Each of a mower's three blades turns on an upright shaft through the deck. Design the housing that holds that shaft's bearings.

Heights count from the deck's upper face.

- Deck: 10 mm of steel in two layers. The upper layer has a 72.4 mm hole that should centre the housing, and four 11 mm holes on a 110 mm circle for M10 bolts.
- Bearings: two sealed ball bearings, 25 × 52 × 15 mm, pressed in. The pulley bears on the upper one at +30, the shaft's shoulder on the lower one at −85. A 32 mm spacer tube turns between them.
- Belt pull: up to 2.4 kN sideways, about 38 mm above the upper end.
- Speed: 3,273 rpm, with blade strikes.
- A 173 mm pulley turns from +39 upward. Bolt heads must clear it.
- Wet grass, grit; 900 a year.

At 900 a year a sand casting is worth its pattern. It gives flange and barrel in one piece, where turning from bar would waste most of a 140 mm blank. Cast iron is stiff, damps vibration and machines cleanly for the bearing seats.

The ends are set by pulley and shaft, so the barrel is 115 mm long and the bearings' middles lie 100 mm apart. With the belt pulling above the top, that spacing keeps the upper bearing's load to about 1.5 times the pull.

The barrel is 72 mm in diameter and drops into the deck's 72.4 mm hole. It leaves 10 mm of iron round each bearing. Between the seats the bore narrows to 44 mm, which makes the shoulders for the outer rings and clears the spacer by 6 mm all round.

The flange is 140 mm across and 12 mm thick. With a 9 mm bolt head on it, 18 mm remain under the pulley. Seats, bore, barrel and flange face are machined after casting.

In a sharp corner between barrel and flange, a casting tends to tear as it cools and a blade strike can start a crack. So the upper corner has a 5 mm radius; it ends 41 mm from the axis, and the bolts' 22.3 mm head flanges begin at 43.8 mm.

The lower corner carries more, since a strike bends the 85 mm of barrel that hang below it. A plain radius there would ride on the edge of the deck's hole, 0.2 mm from the barrel. Instead, a round-bottomed groove 4 mm wide and 2 mm deep is turned into the flange's underside, right against the barrel. The flange still seats on the deck from 40 mm outward. Until it is turned, the casting has a 5 mm radius here too.

The part in CadQuery (millimetres):

```python
"""Spindle housing. z = 0 is the flange's underside, which lies on the deck's upper face."""

import math
import cadquery as cq


def polar(centre, r, angle):
    return centre[0] + r * math.cos(math.radians(angle)), centre[1] + r * math.sin(math.radians(angle))


CLEAR = {3: 3.4, 4: 4.5, 5: 5.5, 6: 6.6, 8: 9, 10: 11, 12: 13.5, 16: 17.5}
DECK_T = 5
DECK_TOP = 295
DOUBLER_TOP = DECK_TOP + DECK_T
SPINDLE_BEARING = (25, 33.6, 52, 15)  # 6205
HOUSING_Z, HOUSING_D, HOUSING_BORE, HOUSING_FLANGE = (215, 330), 72, 44, (140, 12)
HOUSING_BOLTS = [polar((0, 0), 55, a) for a in (45, 135, 225, 315)]
HOUSING_FILLET, HOUSING_GROOVE_R = 5, 2  # the corner on the flange; the groove under it, which keeps clear of the deck's hole


def bearing_seats(bearing, bore, z0, z1):
    """A bore from z0 to z1 with a bearing seat and its lead-in at each end."""
    r, deep = (bearing[2] - 0.02) / 2, bearing[3]  # N7
    return (
        cq.Workplane("XZ")
        .polyline([(0, z0), (r + 0.5, z0), (r, z0 + 0.5), (r, z0 + deep), (bore / 2, z0 + deep), (bore / 2, z1 - deep), (r, z1 - deep), (r, z1 - 0.5), (r + 0.5, z1), (0, z1)])
        .close()
        .revolve(360, (0, 0), (0, 1))
    )


HOUSING_ENDS = [z - DOUBLER_TOP for z in HOUSING_Z]

(low, high), (flange, t), r, g = HOUSING_ENDS, HOUSING_FLANGE, HOUSING_D / 2, HOUSING_GROOVE_R
housing = (
    cq.Workplane("XZ")
    .moveTo(0, low)
    .lineTo(r, low)
    .lineTo(r, 0)
    .threePointArc((r + g, g), (r + 2 * g, 0))
    .lineTo(flange / 2, 0)
    .lineTo(flange / 2, t)
    .lineTo(r + HOUSING_FILLET, t)
    .tangentArcPoint((r, t + HOUSING_FILLET), relative=False)
    .lineTo(r, high)
    .lineTo(0, high)
    .close()
    .revolve(360, (0, 0), (0, 1))
    .faces("<Z or >Z")
    .edges()
    .chamfer(1)
    .cut(bearing_seats(SPINDLE_BEARING, HOUSING_BORE, low, high))
)
bolt_holes = cq.Workplane("XY").pushPoints(HOUSING_BOLTS).circle(CLEAR[10] / 2).extrude(t)

result = housing.cut(bolt_holes)
```
